Needed: the outermost section of a survey drone's right wing, 60 a year. It ends the wing and carries the outer part of the aileron. Positions in mm, x from the aircraft's centre plane, y forward, z up from the hull's lowest point.

- Joint at x = 700: chord 111, leading edge y = −4, 13 % thick, 2 % camber, nose up 3.3°, trailing edge z = 66.3. The neighbour's rim enters 12 mm, its outer face 1.15 below the wing's surface. It stops 6.5 ahead of the aileron's axis.
- A 10 mm carbon spar enters at y = −43.8, z = 72.4 and ends at x = 794, y = −42, z = 71.4. It must slide: the part shrinks against it in the cold.
- The aileron turns ±30° on an axis 33 ahead of the trailing edge, from y = −82.0, z = 70.0 at the joint to y = −66.7, z = 69.3 at x = 843. Its nose radius is 4.5, it ends at x = 833 and has a 6.8 wide gap at x = 739 for a hinge support.
- Hinge wire, 1.5 mm, fitted from the root, ends at x = 843 and may creep 3 mm further out at −20 °C.
- Air load 10 N, 130 outboard of the joint.
- The tip may reach x = 1,000.

The load is light: 10 N at 130 mm is 1.3 N m at the joint, and the spar takes part of that. A 1.0 mm skin in printed PA12 with four thin ribs is enough, and no mould has to be paid for. The panel is built standing on its open inner end.

The tip stops at x = 1,000, with the leading edge swept back 69 mm. Beyond x = 965 it is solid: the section is still 8 mm thick there, but hollowing the rest would save only about 3 g.

The spar runs in a 10.3 mm bore through the rib at x = 750, thickened to 5 mm there. Past the spar's end about 5 mm stay free before the next rib, for the cold.

Behind the spar, a solid strip holds a round trough with 0.6 mm of air round the aileron's nose. One knuckle, 5 mm wide, stands in the aileron's gap, and the end wall is the last bearing. Small funnels lead the wire into both. The last bore is open at its far end, so the wire can creep without bending.

The model, in build123d:

```python
"""Right tip panel."""

import math
from bisect import bisect
from functools import cache
from build123d import *

BOND = 0.15
ROOT_X, TIP_X, PANEL_JOINTS = 62, 1000, (400, 700)
ROOT_LE, ROOT_TE, ROOT_Z = 2, -183, 69
TIP_LE, TIP_TE, TIP_Z = -7, -83, 65
RAKE = [(860, 0), (910, 0), (938, 4), (960, 15), (982, 39), (TIP_X, 69)]  # x, set-back of the leading edge
STUB = [(16, 19, 1.5), (30, 13, 1.35), (42, 5, 1.15), (52, 1, 1.03), (ROOT_X, 0, 1)]  # root fillet: x, two thirds of the added chord, growth in thickness
INCIDENCE, CAMBER, THICKNESS, EDGE = 3.3, 0.02, 0.13, 0.9
SKIN, RIB, END_RIB = 1.0, 1.0, 2.5
RIBS = (120, 175, 220, 276, 322, 360, 445, 512, 560, 610, 750, 800, 865, 915)
SPAR_D = 10
SPAR_ROOT = (64, -56)
SPAR_TIP = (794, -42)
SPAR_FLOAT = 4
WIRE = 1.5
WIRE_HOLE = 1.8
WIRE_GUIDE = 3.5
HINGE_BUSH = (2.5, 1.55, 3)
HINGE_SEAT = 2.7
LINK = 37
AILERON_HORN_X = 495
AILERON_ENDS = (-39, 340)
AILERON_CHORD = 33
AILERON_NOSE = 4.5
AILERON_KNUCKLES = (45, 145, 245)
AILERON_PIN = (-431.5, 350)
PIN_FLOAT = 4  # the outermost bearing is open past the wire's tip, which slides on as the nylon shrinks in the cold
AILERON_BUSHES = dict(fixed=[(AILERON_ENDS[0] - 0.8, -1), (AILERON_KNUCKLES[0] - 2.5, 1)],  # mouth along the hinge, and the way in
                      moving=[(AILERON_ENDS[0], 1), (AILERON_KNUCKLES[0] - 2.9, -1)])
ADD = Mode.ADD
CUT = Mode.SUBTRACT


def block(x0, x1, y0, y1, z0, z1, mode=ADD):
    with Locations(((x0 + x1) / 2, (y0 + y1) / 2, (z0 + z1) / 2)):
        Box(abs(x1 - x0), abs(y1 - y0), abs(z1 - z0), mode=mode)


def barrel(d, x0, x1, mode=ADD):
    with Locations(((x0 + x1) / 2, 0, 0)):
        Cylinder(d / 2, abs(x1 - x0), rotation=(0, 90, 0), mode=mode)


def funnel(d, x0, x1):
    """Leads a hinge wire from the diameter d at x0 into its hole at x1."""
    with Locations(Pos((x0 + x1) / 2, 0, 0) * Rot(0, math.copysign(90, x1 - x0), 0)):
        Cone(d / 2, WIRE / 2, abs(x1 - x0), mode=CUT)


def frame(origin, x, z):
    """A place from its origin, its z axis and the way its x axis leans."""
    z = Vector(z).normalized()
    return Plane(origin, Vector(x) - z * Vector(x).dot(z), z).location


def point(place, x=0, y=0, z=0):
    return (place * Pos(x, y, z)).position


def steps(start, end, count):
    return [start + (end - start) * k / (count - 1) for k in range(count)]


def blend(rows, s):
    """The row at s, on curves that pass through the given rows and never overshoot them."""
    k = min(max(bisect([row[0] for row in rows], s) - 1, 0), len(rows) - 2)
    rates = [[(b - a) / (q[0] - p[0]) for a, b in zip(p, q)] for p, q in zip(rows, rows[1:])]
    slopes = [[2 * p * q / (p + q) if p * q > 0 else 0 for p, q in zip(rates[max(i - 1, 0)], rates[min(i, len(rates) - 1)])] for i in (k, k + 1)]
    h = rows[k + 1][0] - rows[k][0]
    t = (s - rows[k][0]) / h
    return [(1 + 2 * t) * (1 - t) ** 2 * a + t * (1 - t) ** 2 * h * p + t * t * (3 - 2 * t) * b + t * t * (t - 1) * h * q
            for a, b, p, q in zip(rows[k], rows[k + 1], *slopes)][1:]


def foil_height(chord, thick, camber, s, side):
    """A NACA four-digit section with a blunt trailing edge, at the share s of its chord."""
    half = 5 * (0.2969 * math.sqrt(s) - 0.126 * s - 0.3516 * s ** 2 + 0.2843 * s ** 3 - 0.1036 * s ** 4)
    return 4 * camber * chord * s * (1 - s) + side * (thick * half + EDGE / 2 * s)


def foil(chord, thick, camber=0.0, inset=0.0):
    """Points round a section, with its nose at the origin and its tail toward -X."""
    last = next(k / 500 for k in range(500, 0, -1) if not inset or foil_height(chord, thick, 0, k / 500, 1) > inset + 0.5)

    def at(t):
        s = last * (1 - math.cos(min(abs(t), 1) * math.pi / 2))
        return Vector(-s * chord, foil_height(chord, thick, camber, s, math.copysign(1, t)))

    return [at(t) + (at(t + 0.02) - at(t - 0.02)).normalized().rotate(Axis.Z, 90) * inset for t in steps(-1, 1, 21)]


def foil_wire(points):
    return Wire([Edge.make_spline(points, parameters=list(range(len(points)))), Edge.make_line(points[-1], points[0])])


def planform(x):
    """Leading edge, trailing edge and the trailing edge's height."""
    t = (max(x, ROOT_X) - ROOT_X) / (TIP_X - ROOT_X)
    raked = blend(RAKE, x)[0] if x > RAKE[1][0] else 0
    return ROOT_LE + t * (TIP_LE - ROOT_LE) - raked, ROOT_TE + t * (TIP_TE - ROOT_TE), ROOT_Z + t * (TIP_Z - ROOT_Z)


def on_wing(x, y, side=0):
    """A point on the upper skin (1), the lower skin (-1) or midway between them."""
    front, back, z = planform(x)
    chord = front - back
    return Vector(x, y, z + (y - back) * math.tan(math.radians(INCIDENCE)) + foil_height(chord, THICKNESS * chord, CAMBER, (front - y) / chord, side))


def wing_section(x, inset=0.0):
    front, back, z = planform(x)
    longer, fatter = blend(STUB, x) if x < ROOT_X else (0, 1)
    points = foil(front - back + 1.5 * longer, max(THICKNESS * (front - back), 1.5) * fatter, CAMBER, inset)
    return foil_wire([Vector(x, front + p.X, z + (front + p.X - back) * math.tan(math.radians(INCIDENCE)) + p.Y) for p in points])


def wing(stations, inset=0.0):
    return Solid.make_loft([wing_section(x, inset) for x in stations], ruled=len(stations) == 2)


UP, DOWN, FORE, AFT, RIGHT, LEFT = (Vector(v) for v in ((0, 0, 1), (0, 0, -1), (0, 1, 0), (0, -1, 0), (1, 0, 0), (-1, 0, 0)))
SPAR_LINE = on_wing(*SPAR_TIP) - on_wing(*SPAR_ROOT)
SPAR_AT, SPAR_LENGTH = frame(on_wing(*SPAR_ROOT), SPAR_LINE, SPAR_LINE.cross(FORE)), SPAR_TIP[0] - SPAR_ROOT[0]


def aileron_hinge():
    """X runs out along the hinge from the horn, Y forward to the servo's axis."""
    inner, outer = (on_wing(x, planform(x)[1] + AILERON_CHORD) for x in (AILERON_HORN_X, AILERON_HORN_X + AILERON_ENDS[1]))
    return frame(inner, outer - inner, (outer - inner).cross(on_wing(inner.X, inner.Y + LINK) - inner))


AILERON_AT = aileron_hinge()


def hinge_post(ends, nose):
    """The solid strip of wing or fin ahead of a flap, with walls at its ends."""
    block(ends[0] - 3.5, ends[1] + 3.5, -70, nose + 1.7, -15, 15)


def cove(ends, nose, knuckles=()):
    """The room that a flap swings in, less the knuckles that carry its wire."""
    with BuildPart() as part:
        barrel(2 * nose + 1.2, *ends)
        block(*ends, -70, 2.8, -15, 15)
        for x in knuckles:
            barrel(4.4, x - 2.5, x + 2.5, CUT)
            block(x - 2.5, x + 2.5, 0, 10, -1.8, 1.8, CUT)
    return part.part


def bush_seats(bushes):
    """Seats for the hinge's bushes, along its axis. All lie inboard of the joint, so this panel has none."""
    for x, into in bushes:
        barrel(HINGE_SEAT, x - 2 * into, x + into * HINGE_BUSH[2], CUT)


def rib(x, thick):
    """A rib with a hole in its nose and a slot behind the spar, which let the powder out; it is trimmed by the skin."""
    front, back, _ = planform(x)
    depth = lambda y: on_wing(x, y, 1).Z - on_wing(x, y, -1).Z
    spar = point(SPAR_AT, x - SPAR_ROOT[0]).Y
    start, end, nose = (on_wing(x, y) for y in (spar - 13, back + max(0.3 * (front - back), AILERON_CHORD + 11 if 430 < x < 850 else 0), front - 13))
    with BuildPart() as part:
        with BuildSketch(Plane.YZ.offset(x - thick / 2)):
            with Locations(((front + back) / 2, 78)):
                Rectangle(front - back + 4, 50)
            with Locations((nose.Y, nose.Z)):
                Circle(max(depth(nose.Y) - 6, 4) / 2, mode=CUT)
            with Locations(((start.Y + end.Y) / 2, (start.Z + end.Z) / 2 + 0.2)):
                SlotOverall(max(start.Y - end.Y, 1) + 8, min(max(depth(end.Y) - 5, 4), 8), rotation=math.degrees(math.atan(0.09)), mode=CUT)
        extrude(amount=thick)
        if x < SPAR_TIP[0]:
            with Locations((x - thick / 2, spar, 78)):
                block(-2 * (thick == RIB), thick + 2 * (thick == RIB), -7, 7, -25, 25)
    return part.part


def ribs(x0, x1):
    end = [rib(x1 - (END_RIB - 2) / 2, END_RIB + 2)] if x1 in PANEL_JOINTS else []
    return [*end, *(rib(x, RIB) for x in RIBS if x0 < x < x1)]


def spar_bore():
    with Locations(SPAR_AT):
        barrel(SPAR_D + 2 * BOND, -10, SPAR_LENGTH + SPAR_FLOAT, CUT)


def aileron_bay():
    with Locations(AILERON_AT):
        add(cove((AILERON_ENDS[0] - 0.8, AILERON_ENDS[1] + 0.8), AILERON_NOSE, AILERON_KNUCKLES), mode=CUT)
        barrel(WIRE_HOLE, AILERON_ENDS[0] - 9, AILERON_PIN[1] + PIN_FLOAT, CUT)
        bush_seats(AILERON_BUSHES["fixed"])
        funnel(WIRE_GUIDE + 2.4, AILERON_ENDS[0] - 9, AILERON_ENDS[0] - 5)
        funnel(WIRE_GUIDE + 0.5, AILERON_ENDS[1] + 0.7, AILERON_ENDS[1] + 3)
        for x in AILERON_KNUCKLES[1:]:
            funnel(HINGE_SEAT + 0.2, x - 2.6, x - 1)


@cache
def make_right_tip_panel():
    x0 = PANEL_JOINTS[1]
    with BuildPart() as inside:
        add(ribs(x0, TIP_X))
        with Locations(AILERON_AT):
            hinge_post(AILERON_ENDS, AILERON_NOSE)
            block(AILERON_ENDS[1], AILERON_PIN[1] + 3, -3, 3, -15, 15)
    with BuildPart() as room:
        add(wing(steps(x0 - 0.5, 965, 20), SKIN))
        add(inside.part, mode=CUT)
    with BuildPart() as panel:
        add(wing(steps(x0, TIP_X, 26)))
        add(room.part, mode=CUT)
        aileron_bay()
        spar_bore()
    return panel.part


result = make_right_tip_panel()
```
